- Holds and adjusts the spring of a small relief valve, and limits how far its ball lifts.
- Datum: top face of the valve's body; depths run down into it; mm.
- Body: M10 × 1 thread, 12.5 deep, over a 9 bore. The air leaves by three vents through its wall, 3 across, centred at depth 11.3.
- Ball: 8 across; its top lies at depth 23.35 when seated. It should lift 1 to 2.
- Spring: 8 outside, 5.6 inside, 8.2 N/mm. Its upper end must rest at depth 10.3 to give the set force of 49 N; one turn must still be free for tightening.
- Load: about 61 N with the ball up.
- Hot air below, road spray above. Set once with a key, then locked.
- 20,000 a year.

The cap is a screw, a spring seat and a stop in one turned piece. Free-cutting brass C360 suits bar turning, and does not rust into its thread.

The threaded part ends 11.3 below the head, and the spring rests on that end. At the set force the head therefore stands 1 clear of the body, which leaves the wanted turn for tightening. One turn changes the force by 8.2 N. The threaded end covers the top 0.5 of the vents at the set force, and their upper half after a full turn in.

A stem, 5 across, runs down inside the spring and keeps it straight. It ends 22.35 below the head, at depth 21.35, so the ball lifts 2 before it meets the stem. The stem goes down with the cap, so after the full turn of tightening the ball lifts 1. The two settings take up the whole of the wanted 1 to 2: a stem 0.5 longer would leave a lift of only 0.5 after the turn, which is 0.5 too little. The load with the ball up is about 65 N, 4 more than the brief's figure, and the thread carries it easily.

The head is 15 across and 8 high, with a broached 6 mm hexagon socket, 4 deep. A round hole goes 1 deeper, to take the broach's chips. A relief under the head lets the thread run out cleanly.

The part in CadQuery (millimetres):

```python
"""Safety valve cap, drawn from the underside of its head, with z up.

BODY_Z, SEAT_Z, BALL_Z and CAP_Z are heights from the body's shoulder, which lies 14 below the body's top face.
"""

import cadquery as cq
from math import sqrt

BODY_Z = (-20, 14)
CAP_D = 15
CAP_TOP = 8
CAP_SOCKET = (6, 4)
SEAT_D, SEAT_Z, BALL_D, BALL_LIFT, CAP_SCREW, CAP_RELIEF, CAP_STEM = 6, -16, 8, 2, 11.3, 1.3, 5  # the lift falls to 1 after a full turn
CAP_Z = BODY_Z[1] + 1  # the cap stands clear, so that it sets the pressure, by 2.9 bar a turn
CHAMBER_D = 10
BALL_Z = SEAT_Z + sqrt(BALL_D**2 - SEAT_D**2) / 2
STEM_L = CAP_Z - BALL_Z - BALL_D / 2 - BALL_LIFT

r = CHAMBER_D / 2
cap = (
    cq.Workplane("XZ")
    .polyline([(0, -STEM_L), (CAP_STEM / 2, -STEM_L), (CAP_STEM / 2, -CAP_SCREW), (r - 0.7, -CAP_SCREW), (r, 0.7 - CAP_SCREW), (r, -CAP_RELIEF),
               (r - 0.7, -CAP_RELIEF), (r - 0.7, 0), (CAP_D / 2, 0), (CAP_D / 2, CAP_TOP - 1), (CAP_D / 2 - 1, CAP_TOP), (0, CAP_TOP)])
    .close()
    .revolve(360, (0, 0, 0), (0, 1, 0))
)

top = cq.Workplane("XY", origin=(0, 0, CAP_TOP))
hex_socket = top.polygon(6, CAP_SOCKET[0] * 2 / sqrt(3)).extrude(-CAP_SOCKET[1])
hole = top.circle((CAP_SOCKET[0] + 0.1) / 2).extrude(-(CAP_SOCKET[1] + 1))

result = cap.cut(hex_socket).cut(hole)
```
